This inner arm of a cleanroom SCARA robot, 400 a year, spans 525 mm from shoulder to elbow. From the shoulder axis at its underside, the shoulder reducer's 85 output bears at z 29 (sixteen M4 on 77, fitted from above, under a flush lid 107.4 across, 3 thick, four M3 on 98) with its 110 body below z 19 and that body's screw heads below z 23; at x 525 the elbow reducer, 90 across, sits at z 62 (twelve M3 on 84), a flush 2 mm plate closes the underside, and stop screws stand below as M10 at (90.2, ±14.1) or (80.0, ±44.1) and above as M8 at (467.5, ±13.2). Two M5 threads on top at (66, ±16) are for the user's own fittings. The forearm's stop passes at z 66; loads are 190 N m tilt and 178 N m torque at the shoulder, and 50 N m from the forearm, which twists the arm when the elbow is square.

The hard case is twist, and the arm should stay light. It is sand cast in A356, milled from below and above, and painted.

- The top is a closed skin 6 mm thick, easy to wipe. The cells open downward, so the pattern forms them without a core.
- An open channel is soft in twist. A zig-zag rib about 4.5 mm thick runs from wall to wall between x 90 and 466 to stiffen it, and its three inner corners hold M4 threads for the bottom plate. A cross rib at its end holds the fourth.
- The arm is 120 mm wide at the shoulder, to surround the 110 mm reducer in a 112 bore, and tapers to 100 at the elbow.
- It is 64 mm deep, which leaves 2 mm under the forearm's stop.
- The shoulder's screws sit on a 10 mm deck at the bottom of a 92 mm well, reached from above.
- At the elbow the top is 15 mm thick, which leaves 13 below the reducer's register for its threads.
- Bosses back the stop screws, so that their threads run 26 mm deep for M10 and 18 for M8.

The model, in CadQuery:

```python
"""First arm."""

from math import acos, asin, atan2, cos, degrees, hypot, radians, sin, sqrt, tan
import cadquery as cq

UP = 1
DOWN = -1
PITCH = {3: 0.5, 4: 0.7, 5: 0.8, 6: 1.0, 8: 1.25, 10: 1.5}  # ISO metric coarse
CLEAR = {3: 3.4, 4: 4.5, 5: 5.5, 6: 6.6, 8: 9.0, 10: 11.0}  # ISO 273 medium
CAP_HEAD = {3: 5.5, 4: 7, 5: 8.5, 6: 10, 8: 13, 10: 16}  # ISO 4762: head
DRILL_POINT = 0.3  # height of a 118 degree point, in diameters
LEAD_IN = 0.5


def polar(r, angle, z=0):
    return (r * cos(radians(angle)), r * sin(radians(angle)), z)


def bolt_circle(pcd, count, z, start=0, x=0):
    return [(x + a, b, z) for a, b, _ in (polar(pcd / 2, start + k * 360 / count) for k in range(count))]


def both_sides(spots, z):
    return [(x, side * y, z) for x, y in spots for side in (1, -1)]


LINK_1 = 525
J1_STOP = 131
J2_STOP = 151
J1_NARROWED = 20  # each J1 stop screw has a second hole, which takes this off its side of the range
ARM_Z = 181
CAST_DRAFT = 1.5
CAST_FILLET = 3
ZERO_MARK = (2.5, 1.5, 5)  # width, depth, height; at zero one gauge blade enters the mark on each side of J1 or J2
POST_D = 20
J1_STOP_SCREW = 10
J2_STOP_SCREW = 8
SIZE_25 = {"output": 85, "height": 34, "output_pcd": 77}
SIZE_20 = {"outside": 90, "fixing_pcd": 84}
FIXING_SCREWS, OUTPUT_SCREWS, OUTPUT_START, REGISTER = 12, 16, 11.25, 2
BASE_H = 164
POST_SPOT = (80, 44)
RING_H = 17
RING_SPIGOT = 3
RING_Z = BASE_H - RING_SPIGOT
RING_SEAT = RING_H - REGISTER
ARM_H, SHOULDER_R, ELBOW_END_R, ARM_DRAFT, ARM_EDGE = 64, 60, 50, 1.3, 2.5
ARM_WALL, ARM_RIB, ARM_CORNER, ARM_POCKET_X, ELBOW_DECK = 6, 4.5, 5, 64, 15
FIRST_CELL, J1_STOP_BOSS, J2_STOP_BOSS, J2_STOP_BOSS_Z = (16, 66), 20, 18, 38
RIB_START, RIB_BAY, NODE_INSETS = 90, 94, (5, 8, 8, 8, 5)  # a zig-zag rib from wall to wall stiffens it against twist
ARM_NODES = [(x, (-1) ** k * (SHOULDER_R + (ELBOW_END_R - SHOULDER_R) * x / LINK_1 - inset)) for k, inset in enumerate(NODE_INSETS) for x in [RIB_START + k * RIB_BAY]]
ARM_RIBS = (ARM_NODES[0][0], ARM_NODES[-1][0])  # straight across
GEAR_BORE, GEAR_BORE_H, ARM_DECK_T, WELL_D = 112, 25, 10, 92
ARM_SEAT = RING_Z + RING_SEAT + SIZE_25["height"] - ARM_Z
LID_D = 108
LID_T = 3
BELLY_T = 2
BELLY_INSET = 2.5
BELLY_SCREW = 4
POST_R, POST_ANGLE = hypot(*POST_SPOT), 180 - degrees(atan2(POST_SPOT[1], POST_SPOT[0]))
J1_STOP_SPOTS = [polar(POST_R, POST_ANGLE - limit - 2 * degrees(asin((POST_D + CAP_HEAD[J1_STOP_SCREW]) / 4 / POST_R)))[:2] for limit in (J1_STOP, J1_STOP - J1_NARROWED)]
J2_POST_R = 59
J2_STOP_SPOT = polar(J2_POST_R, J2_STOP + 2 * degrees(asin((POST_D + CAP_HEAD[J2_STOP_SCREW]) / 4 / J2_POST_R)))[:2]
LID_TAPS = bolt_circle(98, 4, ARM_H - LID_T, 45)
ARM_USER_TAPS = both_sides([(66, 16)], ARM_H)
ARM_GEAR_TAPS = bolt_circle(SIZE_20["fixing_pcd"], FIXING_SCREWS, ARM_H - REGISTER, x=LINK_1)
ARM_J2_STOP_TAPS = both_sides([(LINK_1 + J2_STOP_SPOT[0], J2_STOP_SPOT[1])], ARM_H)
ARM_J1_STOP_TAPS = both_sides(J1_STOP_SPOTS, BELLY_T)
BELLY_TAPS = [(x, y, BELLY_T) for x, y in (*ARM_NODES[1:-1], (ARM_RIBS[1], 0))]
FRAME_H = 69
FRAME_DRAFT = 1.2
FRAME_REAR = FRAME_H * tan(radians(FRAME_DRAFT)) + 54  # behind the elbow, at the underside
J2_MARK = (LINK_1 - FRAME_REAR - 8, LINK_1 - FRAME_REAR + ZERO_MARK[1])  # on the first arm, under the frame's own


def turned(section):
    """A half section (r, z) turned about the z axis."""
    return cq.Workplane("XZ").polyline(section).close().revolve(360, (0, 0, 0), (0, 1, 0))


def seat(d, z, depth, way=DOWN, x=0):
    """A bore with a lead-in, from its mouth at z."""
    bore = turned([(0, z), (d / 2 + LEAD_IN, z), (d / 2, z + way * LEAD_IN), (d / 2, z + way * depth), (0, z + way * depth)])
    return bore.translate((x, 0, 0))


def tapped(d, spots, depth, way=DOWN):
    """What drills and taps take away, from their mouths along way."""
    core = round(d - PITCH[d] + 1e-6, 1) / 2
    drilled = depth + 2 * PITCH[d]
    tip = drilled + 2 * core * DRILL_POINT
    tool = turned([(0, 0), (d / 2, 0), (d / 2, way * depth), (core, way * depth), (core, way * drilled), (0, way * tip)]).val()
    return cq.Compound.makeCompound([tool.translate(cq.Vector(*spot)) for spot in spots])


def link_plan(r0, r1, length):
    """Two circles and their tangents."""
    lean = degrees(acos((r0 - r1) / length))
    (a, b, _), (c, d, _) = polar(r0, lean), polar(r1, lean)
    return (
        cq.Sketch()
        .arc((a, b), (-r0, 0), (a, -b))
        .segment((a, -b), (length + c, -d))
        .arc((length + c, -d), (length + r1, 0), (length + c, d))
        .segment((length + c, d), (a, b))
        .assemble()
        .reset()
    )


def drafted_post(spot, d, z0, z1):
    """A cast boss of d at its free end z1, below z0."""
    return cq.Solid.makeCone(
        d / 2 + (z0 - z1) * tan(radians(CAST_DRAFT)), d / 2, z0 - z1, cq.Vector(spot[0], spot[1], z0), cq.Vector(0, 0, -1)
    )


def zero_mark(start, end, z, height):
    """A slot along x that reaches from start to end."""
    return cq.Workplane(origin=((start + end) / 2, 0, z)).slot2D(abs(end - start), ZERO_MARK[0]).extrude(height)


def arm_plan(inset=0):
    return link_plan(SHOULDER_R - inset, ELBOW_END_R - inset, LINK_1)


def arm_mouth(inset, start):
    return (
        arm_plan(inset)
        .push([(start + LINK_1, 0)])
        .rect(2 * LINK_1, 4 * SHOULDER_R, mode="i")
        .reset()
    )


def belly_opening():
    """The underside's opening with its ledge."""
    return (
        cq.Workplane()
        .placeSketch(arm_mouth(BELLY_INSET, ARM_POCKET_X - 3))
        .extrude(BELLY_T)
        .edges("|Z")
        .edges("<X")
        .fillet(9)
    )


def arm_outside():
    """The arm as a solid."""
    return (
        cq.Workplane()
        .placeSketch(arm_plan())
        .extrude(ARM_H, taper=ARM_DRAFT)
        .faces(">Z")
        .edges()
        .fillet(ARM_EDGE)
    )


def is_corner(vertex):
    """False where an edge of a cell runs smoothly into the next."""
    x, y, _ = vertex.toTuple()
    return x < LINK_1 and abs(y) > 0.1 and abs(x - J1_STOP_SPOTS[0][0] - J1_STOP_BOSS / 2) > 0.1


def arm_cell(mouth, top):
    rounded = mouth.fillet2D(ARM_CORNER, [v for v in mouth.Vertices() if is_corner(v)])
    cell = cq.Solid.extrudeLinear(rounded, cq.Vector(0, 0, top), CAST_DRAFT)
    return cq.Workplane(obj=cell).faces(">Z").edges().fillet(CAST_FILLET).val()


def arm_pockets():
    """The cells between the ribs, open below."""
    roof, slant = ARM_H - ARM_WALL, ARM_RIB / sqrt(2)
    zigzag = [(x, y - slant) for x, y in ARM_NODES] + [(x, y + slant) for x, y in ARM_NODES[::-1]]
    mouths = (
        arm_mouth(ARM_WALL, ARM_POCKET_X)
        .rect(2 * RIB_START + ARM_RIB, 4 * SHOULDER_R, mode="s")
        .push([(ARM_RIBS[1], 0)])
        .rect(ARM_RIB, 4 * SHOULDER_R, mode="s")
        .circle(BELLY_SCREW + 1.5, mode="s")
        .reset()
        .polygon([*zigzag, zigzag[0]], mode="s")
        .push([(J1_STOP_SPOTS[0][0], 0)])
        .slot(2 * J1_STOP_SPOTS[0][1], J1_STOP_BOSS, 90, mode="s")
        .reset()
        .push([(ARM_POCKET_X + FIRST_CELL[0] / 2, 0)])
        .rect(*FIRST_CELL)
        .reset()
        .clean()
    )
    *cells, elbow = sorted(mouths.faces().vals(), key=lambda face: face.Center().x)
    solids = [arm_cell(mouth, roof) for mouth in cells] + [arm_cell(elbow, ARM_H - ELBOW_DECK)]
    pockets = cq.Workplane(obj=cq.Compound.makeCompound(solids))
    for spots, d, z in ((ARM_USER_TAPS, 14, ARM_H - ELBOW_DECK - 2), (ARM_J2_STOP_TAPS, J2_STOP_BOSS, J2_STOP_BOSS_Z)):
        pockets = pockets.cut(cq.Compound.makeCompound([drafted_post(spot, d, roof + 1, z) for spot in spots]))
    return pockets


_, depth, height = ZERO_MARK
well = cq.Workplane(origin=(0, 0, ARM_SEAT + ARM_DECK_T)).circle(WELL_D / 2).extrude(ARM_H)
output_holes = (
    cq.Workplane(origin=(0, 0, ARM_SEAT + ARM_DECK_T))
    .polarArray(SIZE_25["output_pcd"] / 2, OUTPUT_START, 360, OUTPUT_SCREWS)
    .circle(CLEAR[4] / 2)
    .extrude(-ARM_DECK_T)
)
arm = (
    arm_outside()
    .cut(arm_pockets())
    .cut(belly_opening())
    .cut(seat(GEAR_BORE, 0, GEAR_BORE_H, UP))
    .cut(seat(SIZE_25["output"], GEAR_BORE_H, ARM_SEAT - GEAR_BORE_H, UP))
    .cut(seat(LID_D, ARM_H, LID_T))
    .cut(well)
    .cut(seat(SIZE_20["outside"], ARM_H, REGISTER, x=LINK_1))
    .cut(zero_mark(-SHOULDER_R - 3, depth - SHOULDER_R, 0, height))
    .cut(zero_mark(*J2_MARK, ARM_H, -depth))
    .cut(output_holes)
    .cut(tapped(3, LID_TAPS, 6))
    .cut(tapped(5, ARM_USER_TAPS, 8))
    .cut(tapped(3, ARM_GEAR_TAPS, 6.5))
    .cut(tapped(J2_STOP_SCREW, ARM_J2_STOP_TAPS, 18))
    .cut(tapped(J1_STOP_SCREW, ARM_J1_STOP_TAPS, 26, UP))
    .cut(tapped(BELLY_SCREW, BELLY_TAPS, 8, UP))
)

result = arm
```
